Design the petrol tank for a small unmanned aircraft. It must hold 12 kg of petrol, about 16 litres.

Measure from the floor panel it stands on, the centre line and the front of the firewall behind it. Side panels stand 126 mm from the centre line, and screw heads on them reach 3 mm inward. A bulkhead closes the bay 602 mm ahead of the firewall, and fuel fittings on the firewall reach 20 mm forward. The wing's underside is 156 mm above the floor.

The filler passes a 48 mm hole in the wing, on the centre line 97 mm ahead of the firewall. A vented push-on cap for a 44 mm neck must sit 236 mm above the floor. A push-in hose grommet for a 10 mm hole goes in the rear wall, 85 mm right of centre and 32 mm up. Inside, a pick-up hose with a weighted end leads from it to the tank's bottom. Two 25 mm straps, 1.5 mm thick, hold the tank against 2.5 g. 20 a year.

A closed vessel with a neck suits rotational moulding: one piece, no seam to leak, and a tool that 20 a year can pay for. HDPE is tough and stands petrol.

The body is 238 mm wide, 543 mm long and 148 mm high. That leaves 7 mm at each side, 4 mm at the screw heads, 15 mm to the bulkhead, 8 mm under the wing and 24 mm to the fittings behind. With 3 mm walls it holds about 17 litres, so 16 litres leave air above the fuel.

The body needs these gaps once it is filled: polyethylene grows by about 2% as it soaks up petrol. The wing's hole holds the neck, so the 490 mm from there to the front wall gain 10 mm forward, and 5 mm stay free. The height gains 3 mm, and with a 1.5 mm strap on top 3.5 mm stay free under the wing. Each side gains 2.4 mm and keeps 1.6 mm at the screw heads. What stays free takes up the moulding's own spread of about 1%.

A body 553 mm long and 152 mm high would fit the bay only while it is new. Its 500 mm from neck to front wall would gain 10 mm, where bulkhead and wing hole give 5 + 2 = 7 mm, and 3 mm more height with the strap on top would overfill the 4 mm under the wing. The width stays at 238 mm for the outlet's sake: its hole reaches 85 + 5 = 90 mm from the centre line, and the round at the side starts at 119 - 28 = 91 mm.

The body's outer edges have a 28 mm radius. Powder melts evenly into such corners, and the straps bend round them without cutting in.

The neck is moulded with the body, 44 mm outside and 38 mm inside, and reaches the height the cap needs. It has 2 mm of clearance all round in the wing's hole. Neck and outlet are opened afterwards in a jig, since the moulding comes out closed.

CAD program (build123d, mm):

```python
"""Tank. The floor it stands on is at z = -108.1, the front of the firewall at y = -402 and the centre line at x = 0; +y is forward, +x right."""

from build123d import *

PLY = 6
WING_Z = 48
FILLER_Y, FILLER_D, FILLER_TOP = -305, 44, 128
RIM_Z = WING_Z
TUB_WALL = 1.9
FIREWALL_Y = -410
NOSE_Y = 640
TUB_ROWS = [(FIREWALL_Y, 146, 172, 24), (-190, 168, 172, 50), (200, 178, 172, 62), (450, 178, 172, 62), (NOSE_Y, 178, 206, 78)]
BELLY_Z = RIM_Z - TUB_ROWS[0][2]
PAD_SIZE = (180, 56, 8)
ROTO_WALL = 3
TANK_HALF = 119
TANK_Y = (-358, 185)  # petrol swells the tank by 2%: it needs room ahead, above and at the sides
TANK_TOP = 40
TANK_CORNER = 28
TANK_OUTLET = (85, -76)
FLOOR_Z = BELLY_Z + TUB_WALL + PAD_SIZE[2] + PLY
UP = (Align.CENTER, Align.CENTER, Align.MIN)
CUT = Mode.SUBTRACT


def drilled(at, along, d, depth, **more):
    return dict(at=list(at), along=list(along), d=d, depth=depth, **more)


def bore(holes):
    """Cuts drilled, reamed, countersunk and tapped holes from the part in hand."""
    for h in holes:
        with Locations(Plane(tuple(h["at"]), z_dir=tuple(h["along"]))):
            Cylinder(h.get("ream", h["d"]) / 2, h["depth"], align=UP, mode=CUT)
            if "tap" in h:
                Cylinder(h["tap"] / 2, h["tap_depth"], align=UP, mode=CUT)
            if "countersink" in h:
                Cone(h["countersink"] / 2, 0, h["countersink"] / 2, align=UP, mode=CUT)


def rounded_box(half, ys, zs, radius, wall):
    box = Solid.make_box(2 * (half - wall), ys[1] - ys[0] - 2 * wall, zs[1] - zs[0] - 2 * wall, Plane((wall - half, ys[0] + wall, zs[0] + wall)))
    return box.fillet(radius - wall, box.edges())


def neck_root(body, radius):
    return body.edges().filter_by(GeomType.CIRCLE).filter_by(lambda e: e.is_closed and abs(e.radius - radius) < 0.01).sort_by(Axis.Z)[0]


def tank_body(wall=0.0, beyond=0.0):
    with BuildPart() as body:
        add(rounded_box(TANK_HALF, TANK_Y, (FLOOR_Z, TANK_TOP), TANK_CORNER, wall))
        with Locations((0, FILLER_Y, 0)):
            Cylinder(FILLER_D / 2 - wall, FILLER_TOP + beyond, align=UP)
        fillet(neck_root(body, FILLER_D / 2 - wall), 1 + wall)
    return body.part


TANK_HOLES = [drilled((TANK_OUTLET[0], TANK_Y[0], TANK_OUTLET[1]), (0, 1, 0), 10, 10)]

with BuildPart() as tank:
    add(tank_body())
    add(tank_body(ROTO_WALL, 1), mode=CUT)
    bore(TANK_HOLES)

result = tank.part
```
